This part hangs a curtain motor from its drive box by a twist. Datum: the shaft's axis and the box's face; x runs front to back.

The box's wall is 2.3 mm thick, with two opposite curved slots 22 mm from the axis. When locked, the grips stand at 65 degrees from x. Four ST2.9 countersunk screws at (±15.6, ±27.6) go on into the motor's shell. The part lies inside the rim of a plastic cap, 53 x 71 mm with a 47 mm wide tail out to y = 48.3; the room inside the rim begins 1.9 mm in from that outline. Two M2.5 screws come up through that tail at (±7.4, 41.8).

A 3 mm lock pin passes at (0, 40.8); its 6 mm clip rises to 1.15 mm below the box's face. The shaft's 12 mm clip rises to 2.2 mm below it.

Loads are 200 N straight down, or 30 N sideways along x, 316 mm below the face. Dry room, 50,000 a year.

The sideways knock governs: 30 N × 316 mm is 9.5 N m. With the plate pivoting on its edge, that puts about 235 N on the farther grip. Bending and twist together give some 220 MPa at the root of a 7 x 2.5 mm lug, so I take S355MC with a yield of 355 MPa. It has to be this cold-forming grade: plain structural S355 may crack at a bend tighter than its own thickness.

Plate and lugs are one stamping. Each lug is cut free inside a window and bent up at a 2 mm inner radius, so nothing is welded. Its hook reaches 3 mm sideways. The gap under it is 2.35 mm at the root and 0.3 mm more at the tip, a ramp that draws the motor up against the 2.3 mm wall.

A 14 mm centre hole clears the shaft's clip. A 6.5 mm recess, 1.5 mm deep, takes the lock's clip and leaves 1 mm of steel round the pin. Countersinks keep the shell screws below the box's face, and the tail's two holes are tapped in the plate itself.

CAD program (CadQuery, mm):

```python
"""Bayonet plate. Z = 0 is its underside; the box's face lies on its upper side, Z = 2.5, and the lugs point up."""

from math import cos, radians, sin
import cadquery as cq

WIDTH = 70
DEPTH = 52
SIDE_R, END_R, CORNER_R = 100, 200, 10
CHANNEL_X = 15.6
CHANNEL_Y = 27.6
CAP_PROUD = 0.5
CLEAR_D = 3.3
OVERHANG_Y, OVERHANG_W = 48.3, 47
LOCK_Y = 40.8
PIN_D = 3
PIN_HOLE_D = PIN_D + 0.3
PLATE_T, PLATE_BEND_R, PLATE_HOLE_D = 2.5, 2, 14
CLIP_RECESS_D, CLIP_RECESS_H = 6.5, 1.5  # the lock's clip rises into the plate's underside
PLATE_SCREWS = [(-7.4, 41.8), (7.4, 41.8)]
PLATE_SCREW_D = 2.5
COUNTERSINK_D = 6.2
LUG_ANGLE, LUG_R, LUG_H = 65, 22, 4.5
LUG_NECK, LUG_HOOK, LUG_GAP = 7, 3, 2.35
LUG_WINDOW_FROM, LUG_WINDOW_TO, LUG_SLOT = 15.4, 26, 2.6  # the window that a lug is cut from
LUG_ROOT = LUG_R + PLATE_T / 2 + PLATE_BEND_R


def corners(x, y):
    return [(x, y), (-x, y), (-x, -y), (x, -y)]


def polar(radius, angle):
    return radius * cos(radians(angle)), radius * sin(radians(angle))


def body_outline(height, grow=0):
    """The shell's section, with bulged sides and round corners, moved outward by grow."""
    section = cq.Workplane("XY").rect(2 * DEPTH, 2 * WIDTH).extrude(height)
    for radius, size, start in ((SIDE_R, DEPTH, 0), (END_R, WIDTH, 90)):
        disc = cq.Workplane("XY").center(radius - size / 2, 0).circle(radius + grow).extrude(height)
        for angle in (start, start + 180):
            section = section.intersect(disc.rotate((0, 0, 0), (0, 0, 1), angle))
    return section.edges("|Z").fillet(CORNER_R + grow)


def head_outline(height, inset=0):
    """The top cap: the body's section with the overhang, moved inward by inset."""
    overhang = cq.Workplane("XY").box(
        OVERHANG_W - 2 * inset, OVERHANG_Y - inset, height, centered=(True, False, False)
    )
    return (
        body_outline(height, CAP_PROUD - inset)
        .union(overhang)
        .edges("|Z")
        .edges(">Y")
        .fillet(max(1.5 - inset, 1))
        .edges("|Z")
        .filter(lambda e: 15 < e.Center().y < 30)
        .fillet(30 + inset)
    )


def lug_hook():
    """The upright part of a lug. The underside of its hook is a ramp that draws the motor up as it is twisted."""
    foot, under, top = PLATE_T + PLATE_BEND_R, PLATE_T + LUG_GAP, PLATE_T + LUG_H
    left, right, tip = -LUG_NECK / 2, LUG_NECK / 2, LUG_NECK / 2 + LUG_HOOK
    return (
        cq.Workplane("YZ", origin=(LUG_R - PLATE_T / 2, 0, 0))
        .polyline([(left, foot), (right, foot), (right, under), (tip, under + 0.3), (tip, top), (left, top)])
        .close()
        .extrude(PLATE_T)
        .edges("|X")
        .filter(lambda e: e.Center().z > under + 0.1)
        .fillet(0.75)
        .edges(cq.selectors.NearestToPointSelector((LUG_R, right, under)))
        .fillet(0.3)
    )


def lug_window():
    return (
        cq.Workplane("XY")
        .center((LUG_WINDOW_FROM + LUG_WINDOW_TO) / 2, LUG_HOOK / 2)
        .rect(LUG_WINDOW_TO - LUG_WINDOW_FROM, LUG_NECK + LUG_HOOK + 2 * LUG_SLOT)
        .extrude(PLATE_T)
        .edges("|Z")
        .fillet(0.75)
    )


bend_z = PLATE_T + PLATE_BEND_R
outer_x, outer_z = polar(PLATE_BEND_R + PLATE_T, 225)
inner_x, inner_z = polar(PLATE_BEND_R, 225)
lug = (
    cq.Workplane("XZ", origin=(0, LUG_NECK / 2, 0))
    .moveTo(LUG_WINDOW_TO, 0)
    .lineTo(LUG_ROOT, 0)
    .threePointArc((LUG_ROOT + outer_x, bend_z + outer_z), (LUG_R - PLATE_T / 2, bend_z))
    .lineTo(LUG_R + PLATE_T / 2, bend_z)
    .threePointArc((LUG_ROOT + inner_x, bend_z + inner_z), (LUG_ROOT, PLATE_T))
    .lineTo(LUG_WINDOW_TO, PLATE_T)
    .close()
    .extrude(LUG_NECK)
    .union(lug_hook())
)

plate = (
    head_outline(PLATE_T, 2.05)
    .faces(">Z")
    .workplane(origin=(0, 0, PLATE_T))
    .hole(PLATE_HOLE_D)
    .pushPoints([(0, LOCK_Y)])
    .hole(PIN_HOLE_D)
    .pushPoints(PLATE_SCREWS)
    .hole(PLATE_SCREW_D)
    .pushPoints(corners(CHANNEL_X, CHANNEL_Y))
    .cskHole(CLEAR_D, COUNTERSINK_D, 90)
)
plate = plate.cut(cq.Workplane("XY").center(0, LOCK_Y).circle(CLIP_RECESS_D / 2).extrude(CLIP_RECESS_H))
for angle in (LUG_ANGLE, LUG_ANGLE + 180):
    plate = plate.cut(lug_window().rotate((0, 0, 0), (0, 0, 1), angle))
    plate = plate.union(lug.rotate((0, 0, 0), (0, 0, 1), angle))

result = plate
```
